Between a sliding block and the rail it runs in there is an open gap along each side, and paper dust falls in. Close it with a seal that travels with the block.

Take y outward from the block's upright flank and z from the screw's axis. The flank stands on a ledge at z 9. The rail's inner wall is at y 3.3, and its flat top lies at z 14.5, from y 3.8 to 11.8. A table covers everything above z 18.

The block is 81 mm long. Plastic end caps, 11 mm thick, can be slotted to hold the seal's ends. A steel strip, 0.5 mm thick and 6 mm high, stands on the ledge against the flank and stiffens the seal from cap to cap. Speed 425 mm/s, with grease about. Two a block, 6,000 a year.

One constant section, 103 mm long, reaches through both caps. It is NBR for the grease, moulded on to the steel strip, which keeps the long thin piece straight and holds its lip down between the caps.

At the foot is a bead, 1.9 mm wide and 1.5 mm high. Above it the section narrows to 1.3 mm including the steel. A keyhole slot in each cap can therefore hold it down, and the seal slides in from the end. The bead stays 1.4 mm off the rail's wall.

The lip is 1 mm thick at its root and its edge, 1.4 mm between them, and reaches out to y 5.8. The underside of its last 1.3 mm is flat, and lies over the rail's top, beyond the edge of the opening. Unbent it would sit 0.4 mm lower than the rail's top, and that gives the pressure. Bending tips the lip's outer edge up, so it seals along the inner edge of that flat, near y 4.5. That is still 0.7 mm inside the rail's flat top.

The highest point is z 16.2, 1.8 mm under the table.

The model, in FreeCAD:

```python
"""Side seal. Vulcanised to its carrier. Its bead sits in both caps, its lip presses on the rail's top."""

import FreeCAD as App
import Part
from FreeCAD import Vector

RAIL_H = 42.5
AXIS_Z = 28  # screw axis above the base
BLOCK_L = 81
BELLY_TOP = 9
CAP_T = 11
LIP_BITE = 0.4
STRIP_W, STRIP_TOP = 5.8, 16.2
STRIP_T = 1.3
LIP_T = 1
LIP_LAND = 1.3
BEAD_W = 1.9
BEAD_H = 1.5
CARRIER_T, CARRIER_H = 0.5, 6  # the side seal's steel backing
RAIL_TOP = RAIL_H - AXIS_Z
STRIP_L = BLOCK_L + 2 * CAP_T
STRIP_SECTION = [(CARRIER_T, BELLY_TOP), (BEAD_W, BELLY_TOP), (BEAD_W, BELLY_TOP + BEAD_H), (STRIP_T, BELLY_TOP + BEAD_H), (STRIP_T, STRIP_TOP - LIP_T), (STRIP_W / 2, STRIP_TOP - LIP_T),
                 (STRIP_W - LIP_LAND, RAIL_TOP - LIP_BITE), (STRIP_W, RAIL_TOP - LIP_BITE), (STRIP_W, RAIL_TOP - LIP_BITE + LIP_T), (STRIP_W / 2, STRIP_TOP), (0, STRIP_TOP),
                 (0, BELLY_TOP + CARRIER_H), (CARRIER_T, BELLY_TOP + CARRIER_H)]

points = [Vector(-STRIP_L / 2, y, z) for y, z in STRIP_SECTION]
section = Part.Face(Part.makePolygon(points + points[:1]))
strip = section.extrude(Vector(STRIP_L, 0, 0))

result = strip
Part.show(result)
```
